In a robotic finger, this toothed piece turns on the knuckle pin and pushes the finger shut. It must not hold the finger back when something pushes it further closed. Datum: knuckle axis, X toward the fingertip with the finger open, Z toward the palm side.

- Worm: single start, right hand, module 0.5, 20° flanks, 7 mm pitch diameter, axis along X at Z = -11. Ratio 30:1.
- Knuckle pin 3 mm. The slot round the sector is 4.3 mm wide.
- The finger's drive pin, 2 mm, is at (5.2, -1.2). A spring hook of 0.7 mm wire loops round its middle. Two jaws of the finger, 4.1 mm apart, hold the pin close on both sides of the sector; the finger itself can shift 0.05 mm to either side.
- A fixed 2 mm pin at (-4.7, 2.7) is the homing stop, about 1° past open.
- Travel: -1° to 78.3°.
- Tangential tooth load: 79 N rated, 450 N static.
- Side play of 0.1 mm must not load a tooth's end.
- Runs open, in grease, with sweat and dust. 1,200 a year.

The teeth need hardness and must not rust, so the material is stainless 420, hardened to 53 HRC and passivated. The blank is turned as a whole wheel. The unwanted rim and the teeth are then milled.

A ratio of 30 gives a 7.5 mm pitch radius, which fits the 11 mm centres. A plain helical wheel would meet the worm in a point, so rim and flanks are hollowed to wrap it. They fit a worm 0.6 mm larger than the real one, which keeps the contact off the tooth ends when the sector sits to one side.

At 4 mm wide it runs freely in the slot and between the jaws. These leave it 0.05 mm to either side, which with the finger's own 0.05 mm makes the 0.1 mm of side play. Only 118° of rim remains, enough for the travel. Its tail face meets the homing pin.

Beside the hub stands a dog with a shallow seat under the drive pin. It pushes the pin toward the palm, and the pin can lift away from it. A 1 mm slit in the dog clears the spring's hook.

CAD program (FreeCAD, mm):

```python
"""Worm sector. It drives a finger one way only: the dog pushes the drive pin shut, and the spring brings the finger back after it.
A push on the finger's back lifts the pin off its seat. The tail face meets the home pin one degree past the open finger.
Drawn lying flat, with the knuckle axis along Z and the origin at mid-width: X is the datum's X, and Y is the datum's Z."""

import math
import FreeCAD as App
import Part
from FreeCAD import Vector

MODULE, TEETH, PRESSURE_ANGLE, BACKLASH = 0.5, 30, 20, 0.07
WORM_PITCH_D = 7
LEAD = math.pi * MODULE
PITCH_R = MODULE * TEETH / 2
DEDENDUM, SECTOR_R = 1.25 * MODULE, PITCH_R + 1.5 * MODULE
OVERSIZE = 0.6
WRAP_R = (WORM_PITCH_D + OVERSIZE) / 2
THROAT_AT, THROAT_R = PITCH_R + WRAP_R, WRAP_R - MODULE
GAPS, MIDDLE_GAP = 13, -150  # so many tooth gaps are cut, evenly about this angle; those past the tail go with the unwanted rim
HELIX = math.degrees(math.atan(MODULE / WORM_PITCH_D))  # the sector's teeth slant as the worm's thread does
SECTOR_WIDTH = 4
SECTOR_EDGE = 0.2
TOOTHED, DOG_R, DOG_DROP, DOG_HUB_R, DOG_CORNER = (-198, -80), 6.7, 0.5, 3.2, 1.05  # a finger's sector: teeth between these angles, then the dog
DOG_SAW_D, DOG_SAW_X = 10, 8.3
PIN_D = 3
DOWEL_D = 2
DRIVE_PIN = (5.2, -1.2)
HOOK_SLOT = 1
SIDES = (1, -1)
Z = Vector(0, 0, 1)


DOG = App.Rotation(Z, math.degrees(math.atan2(DRIVE_PIN[1], DRIVE_PIN[0])))  # on a sector, with X toward the drive pin


def gap_flank(depth, z, side):
    """A point on a flank of the tooth gap that lies on X: the thread touches it that deep under the pitch line, and z off the mid-plane."""
    taper, twist = side * math.tan(math.radians(PRESSURE_ANGLE)), WRAP_R * math.tan(math.radians(HELIX))
    reach = WRAP_R + depth
    radius = math.hypot(reach, z)
    flank = side * (LEAD / 4 + BACKLASH / 2) - taper * (radius - WRAP_R) + twist * math.atan2(z, reach)
    contact = depth / (taper * reach / radius + twist * z / radius ** 2)
    turn = App.Rotation(Z, math.degrees((flank - contact) / PITCH_R))
    return turn.multVec(Vector(PITCH_R - depth, contact, 0))


def gap_section(z):
    """A tooth gap with a full-round root, z off the mid-plane."""
    working, root = (math.sqrt((WRAP_R + depth) ** 2 - z ** 2) - WRAP_R for depth in (MODULE, DEDENDUM))
    flanks = [[gap_flank(working - (working + DEDENDUM) * k / 5, z, s) for k in range(6)] for s in SIDES]
    curves = []
    for flank in flanks:
        curve = Part.BSplineCurve()
        curve.interpolate(Points=flank, Parameters=[float(k) for k in range(len(flank))])
        curves.append(curve.toShape())
    middle = (flanks[0][0] + flanks[1][0]).normalize() * (PITCH_R - root)
    bottom = Part.Arc(flanks[1][0], middle, flanks[0][0]).toShape()
    top = Part.LineSegment(flanks[0][-1], flanks[1][-1]).toShape()
    return Part.Wire([curves[0], top, curves[1], bottom]).translated(Vector(0, 0, z))


def worm_wheel():
    """A throated wheel: its hollow flanks lie along the worm's thread."""
    sections = [gap_section((SECTOR_WIDTH + SECTOR_EDGE) * k / 6) for k in range(-3, 4)]
    gap = Part.makeLoft(sections, True, False, False, 8)
    wheel = Part.makeCylinder(SECTOR_R, SECTOR_WIDTH, Vector(0, 0, -SECTOR_WIDTH / 2))
    wheel = wheel.makeChamfer(SECTOR_EDGE, [e for e in wheel.Edges if isinstance(e.Curve, Part.Circle)])
    wheel = wheel.cut(Part.makeTorus(THROAT_AT, THROAT_R))
    span = (GAPS - 1) * 360 / TEETH
    start = MIDDLE_GAP - span / 2
    wheel = wheel.cut([gap.rotated(Vector(), Z, start + k * 360 / TEETH) for k in range(GAPS)])
    wheel = wheel.cut(Part.makeCylinder(PIN_D / 2, 2 * SECTOR_WIDTH, Vector(0, 0, -SECTOR_WIDTH)))
    return wheel.cut(Part.makeCylinder(DOWEL_D / 2, 2 * SECTOR_WIDTH, Vector(*DRIVE_PIN, -SECTOR_WIDTH)))


def dog_outline():
    """What a finger's sector keeps of the wheel: hub, teeth, and the dog under the drive pin."""
    tail, front = (App.Rotation(Z, angle).multVec(Vector(SECTOR_R + 1, 0, 0)) for angle in TOOTHED)
    heel, toe = (DOG.multVec(Vector(math.sqrt(r ** 2 - DOG_DROP ** 2), -DOG_DROP, 0)) for r in (DOG_HUB_R, DOG_R))
    root, step = tail * (DOG_HUB_R / tail.Length), front * (DOG_R / front.Length)
    edges = []
    for start, bend, end in ((root, tail, front), (front, step, toe), (toe, heel, root)):
        edges.append(Part.LineSegment(start, bend).toShape())
        first, last = (math.degrees(math.atan2(p.y, p.x)) for p in (bend, end))
        edges.append(Part.makeCircle(bend.Length, Vector(), Z, first, first + (last - first) % 360))
    face = Part.Face(Part.Wire(edges))
    outline = face.translated(Vector(0, 0, -SECTOR_WIDTH)).extrude(Vector(0, 0, 2 * SECTOR_WIDTH))
    corners = [e for e in outline.Edges
               if any((e.CenterOfMass - corner).Length < 0.01 for corner in (root, step, heel))]
    return outline.makeFillet(DOG_CORNER, corners)


part = worm_wheel().common(dog_outline())
saw_at = DOG.multVec(Vector(DOG_SAW_X, 0, -HOOK_SLOT / 2))
part = part.cut(Part.makeCylinder(DOG_SAW_D / 2, HOOK_SLOT, saw_at))  # for the spring's hook

result = part
Part.show(result)
```
